From outside the gas, this part presses a glovebox's window pane, 1126 x 852 mm, onto its gasket while leaving the 1074 x 800 mm opening clear. The pane's outer face is 14 mm off the wall, level with flat bars 8 mm wide round it, on which 40 M6 studs stand at 100 mm pitch, in rows 434 mm above and below the window's centre and 571 mm to either side; each stud is 12 mm long, has a weld collar 7.5 mm across and 0.8 mm high, and takes a 1.6 mm washer and a dome nut threaded 7.8 mm deep. At 20 mbar the pane pushes outward with 1.7 kN; the room is dry, and 300 are needed a year.

No gas touches this part, so powder-coated S235 will do. It is a shallow tray, cut and folded from 3 mm sheet with the window cut out of its floor.

- **Face:** a band 50 mm wide laps the pane by 26 mm and reaches past the studs.
- **Edges:** folded back 14 mm to the wall, they stiffen the band between nuts and cover bars and gasket from the side.
- **Thickness:** under a 3 mm sheet and the washer, 7.4 mm of stud is left for a nut 7.8 mm deep. With 2 mm sheet it would be 8.4, and the nut would bottom before it clamped.
- **Holes:** 9 mm, so that the sheet drops over the 7.5 mm collars and lies flat on the bars. They also allow for studs welded slightly out of place.

The pane's push is 1700 / 3748 = 0.45 N per mm of the opening's edge. At 34 mm from the studs, and with the holes taken off, it bends the sheet with about 11 MPa; the gasket's force adds to that.

CAD program (FreeCAD, mm):

```python
"""Window frame. z = 0 is its outer face, 17 mm off the wall, and z runs toward the wall; x = y = 0 is the window's centre."""

import FreeCAD as App
import Part
from FreeCAD import Vector
import math

WINDOW_W = 1074
WINDOW_H = 800
PANE_T = 10
PANE_GASKET = 4
FRAME_W = 50
FRAME_T = 3
PANE_FACE = PANE_GASKET + PANE_T
STUD_OUT = 34
STUD_PITCH = 100
CLEAR = {4: 4.5, 5: 5.5, 6: 6.6, 8: 9}  # ISO 273 medium
UP = Vector(0, 0, 1)
ZERO = Vector(0, 0, 0)


def u_line(x, z, h, r):
    """A U in the XZ plane, from (-x, h) down to z and up to (x, h), with bends of radius r."""
    c = r * (1 - math.sqrt(0.5))
    p = [Vector(a, 0, b) for a, b in ((-x, h), (-x, z + r), (-x + c, z + c), (-x + r, z),
                                      (x - r, z), (x - c, z + c), (x, z + r), (x, h))]
    return [Part.LineSegment(p[0], p[1]).toShape(),
            Part.Arc(p[1], p[2], p[3]).toShape(),
            Part.LineSegment(p[3], p[4]).toShape(),
            Part.Arc(p[4], p[5], p[6]).toShape(),
            Part.LineSegment(p[6], p[7]).toShape()]


def channel(w, h, t, length):
    """A folded channel along y, centred on the origin; the inside radius is t."""
    outside = u_line(w / 2, 0, h, 2 * t)
    inside = u_line(w / 2 - t, t, h, t)
    right = Part.LineSegment(Vector(w / 2, 0, h), Vector(w / 2 - t, 0, h)).toShape()
    left = Part.LineSegment(Vector(-w / 2 + t, 0, h), Vector(-w / 2, 0, h)).toShape()
    face = Part.Face(Part.Wire(outside + [right] + inside[::-1] + [left]))
    face.translate(Vector(0, -length / 2, 0))
    return face.extrude(Vector(0, length, 0))


def pan(w, d, h, t):
    """A sheet on z = 0 with four edges folded up, relieved and closed at the corners."""
    gap = 0.2
    along_y = channel(w, h, t, d - 4 * t - 2 * gap)
    along_x = channel(d, h, t, w - 4 * t - 2 * gap).rotated(ZERO, UP, 90)
    z = 2 * t + gap
    length = d - 2 * t - 2 * gap
    walls = []
    for x in (-w / 2, w / 2 - t):
        walls.append(Part.makeBox(t, length, h - z, Vector(x, -length / 2, z)))
    for y in (-d / 2, d / 2 - t):
        walls.append(Part.makeBox(w, t, h - z, Vector(-w / 2, y, z)))
    return along_y.multiFuse([along_x] + walls).removeSplitter()


WINDOW_ROWS = ([(k * STUD_PITCH, side * (WINDOW_H / 2 + STUD_OUT)) for side in (-1, 1) for k in range(-5, 6)],
               [(side * (WINDOW_W / 2 + STUD_OUT), k * STUD_PITCH) for side in (-1, 1) for k in range(-4, 5)])
WINDOW_STUDS = sum(WINDOW_ROWS, [])

part = pan(WINDOW_W + 2 * FRAME_W, WINDOW_H + 2 * FRAME_W, PANE_FACE + FRAME_T, FRAME_T)

window = Part.makeBox(WINDOW_W, WINDOW_H, FRAME_T, Vector(-WINDOW_W / 2, -WINDOW_H / 2, 0))
window = window.makeFillet(3, [e for e in window.Edges if abs(e.Length - FRAME_T) < 1e-6])
part = part.cut(window)

holes = [Part.makeCylinder(CLEAR[8] / 2, FRAME_T, Vector(x, y, 0)) for x, y in WINDOW_STUDS]
part = part.cut(Part.makeCompound(holes))

result = part.removeSplitter()
Part.show(result)
```
